The tall panels of our storage cabinet are 1.2 mm steel sheet. Their vertical edges carry seals and are too soft, even where they are folded inward by 14 mm. Please design the stiffener that goes inside such an edge. There are four in a cabinet, 600 a year, all alike.

It stands between two flat steel bars that are welded across the panel near its ends. The faces of these bars are 2,094 mm apart. From the panel's inner face to the nearest shelf magazine there are 28 mm.

A person leaning on the edge at mid-height pushes with about 50 N. The edge should give no more than 12 mm; some 40 mm of the panel's width may be counted as working with the stiffener. The panel is painted after welding, and the air inside is dry.

The sheet's folded edge alone would give more than 50 mm, so the stiffener needs depth away from the panel. A rectangular steel tube has it at little weight, and S235 welds straight to the sheet. It is stock, sawn to 2,094 mm so that it fills the space between the bars. It is painted with the panel.

I choose 10 × 20 mm with a 1.5 mm wall and stand the 20 mm side off the panel, which leaves 8 mm to the magazines. The tube has about 3,250 mm⁴. Stitched to 40 mm of sheet it makes some 6,550 mm⁴, and 50 N at the middle of the span bend that by 50 × 2,094³ / (48 × 205,000 × 6,550) = 7.1 mm. That is within the 12 mm, and stays 0.9 mm clear of the magazines. With a 1 mm wall, tube and sheet would make only some 5,400 mm⁴ and bend by 8.6 mm, 0.6 mm more than the 8 mm that are free, so the tube would strike the magazines. Laid flat, the tube would add far less. No holes are needed.

The part in OpenSCAD (millimetres):

```openscad
// Panel stile.

$fn = 96;

BASE_Z = 70;
BASE_T = 15;
ROOF_Z = 2190;
ROOF_T = 10;
BASE_TOP = BASE_Z + BASE_T;
ROOF_TOP = ROOF_Z + ROOF_T;
MID_Z = (BASE_Z + ROOF_TOP) / 2;
RIB_T = 3;
PANEL_RIB_Z = [BASE_TOP, 2 * MID_Z - BASE_TOP - RIB_T];
// tubes from rib to rib that stiffen the panels' long edges
STILE_W = 10;
STILE_DEEP = 20;
STILE_WALL = 1.5;

eps = 0.01;

module centred(length, width, radius) {
    offset(r = radius)
        square([length - 2 * radius, width - 2 * radius], center = true);
}

length = PANEL_RIB_Z[1] - PANEL_RIB_Z[0] - RIB_T;

difference() {
    linear_extrude(height = length)
        centred(STILE_W, STILE_DEEP, 2 * STILE_WALL);
    translate([0, 0, -eps])
        linear_extrude(height = length + 2 * eps)
            centred(STILE_W - 2 * STILE_WALL, STILE_DEEP - 2 * STILE_WALL, STILE_WALL);
}
```
